- Front face of a tote extractor: it closes the space under the bed, and leaves the way free for totes and a telescopic stage.
- Datum: centre of the base plate's underside; y across, z up.
- Base plate: front edge 10 mm thick, M4 threads at (±110, 5).
- Side walls: M4 threads in their front edges at (±194, 138).
- Side panels: inner faces at y = ±203.5. Their outer faces slope inward above z = 164.5.
- Moving stage: reaches y = ±186. The bed's bent nose comes down to z = 67.
- Camera behind: three lenses of 14 mm in a row, centred on (0, 32), at 22 mm pitch.
- No load but knocks from totes.
- 50 robots a year, one each.

The tote's way takes up most of the front, so what remains is a U: a band under the bed and a narrow arm up each side wall. It is flat, 1.5 mm 5052, laser-cut and powder coated black. No bends are needed, because base plate and walls back it.

- The opening is 378 mm wide, which leaves 3 mm to the stage on each side. Its lower edge is at z = 64.5, just under the bed's nose, so a tote meets the nose and not the sheet's edge.
- The arms are 14 mm wide. Each has its own screw into the wall, since such a thin arm would bend if only the foot were held.
- A slot of 64 x 20 mm gives the lenses 3 mm all round.
- The panel is 406.4 mm wide, with 0.3 mm to each side panel, and ends where they begin to slope.

The model, in build123d:

```python
"""Front panel. x = 0 is its front face, and z = 0 the top of the bed, 78 above the base plate's underside."""

import math
from build123d import *

SIDES = (1, -1)  # right, left


def sin(angle):
    return math.sin(math.radians(angle))


CLEAR = {3: 3.4, 4: 4.5, 5: 5.5, 6: 6.6, 8: 9, 10: 11, 12: 13.5}  # ISO 273, medium
RAMP_ANGLE = 20
SKIN_T = 1.5
CASE_HALF = 205
CASE_TOP = 95.5
CASE_CHAMFER = 9
PLATE_Z = -78
PLATE_T = 10
CHEEK_IN = 190
WALL_PLATE_T = 8
BED_T = 3
PLATE_TOP = PLATE_Z + PLATE_T
END_SCREW_Y = 110
CHEEK_SCREW_Z = 60
SHELF_CAMERA_AT = (365, 0, -90)
SHELF_EYE = (64, 20, 22)


def circles(diameter, points, mode=Mode.SUBTRACT):
    with Locations(*points):
        Circle(diameter / 2, mode=mode)


def rectangle(x0, x1, y0, y1, radius=0, mode=Mode.ADD):
    with Locations(((x0 + x1) / 2, (y0 + y1) / 2)):
        if radius:
            RectangleRounded(abs(x1 - x0), abs(y1 - y0), radius, mode=mode)
        else:
            Rectangle(abs(x1 - x0), abs(y1 - y0), mode=mode)


def window(x0, x1, y0, y1, radius=0):
    rectangle(x0, x1, y0, y1, radius, Mode.SUBTRACT)


WALL_Y = CHEEK_IN + WALL_PLATE_T / 2
END_PANEL_SCREWS = [(side * END_SCREW_Y, PLATE_Z + PLATE_T / 2) for side in SIDES]
CHEEK_SCREWS = [(side * WALL_Y, CHEEK_SCREW_Z) for side in SIDES]
NOSE_FLANGE = 22

half = CASE_HALF - SKIN_T - 0.3
with BuildPart() as panel:
    with BuildSketch(Plane.YZ):
        rectangle(-half, half, PLATE_Z, CASE_TOP - CASE_CHAMFER, 2)
        window(1 - CHEEK_IN, CHEEK_IN - 1, -2 * BED_T - NOSE_FLANGE * sin(RAMP_ANGLE), CASE_TOP, 2)
        with Locations((SHELF_CAMERA_AT[1], PLATE_TOP + SHELF_EYE[2])):
            SlotOverall(*SHELF_EYE[:2], mode=Mode.SUBTRACT)
        circles(CLEAR[4], END_PANEL_SCREWS + CHEEK_SCREWS)
    extrude(amount=-SKIN_T)

result = panel.part
```
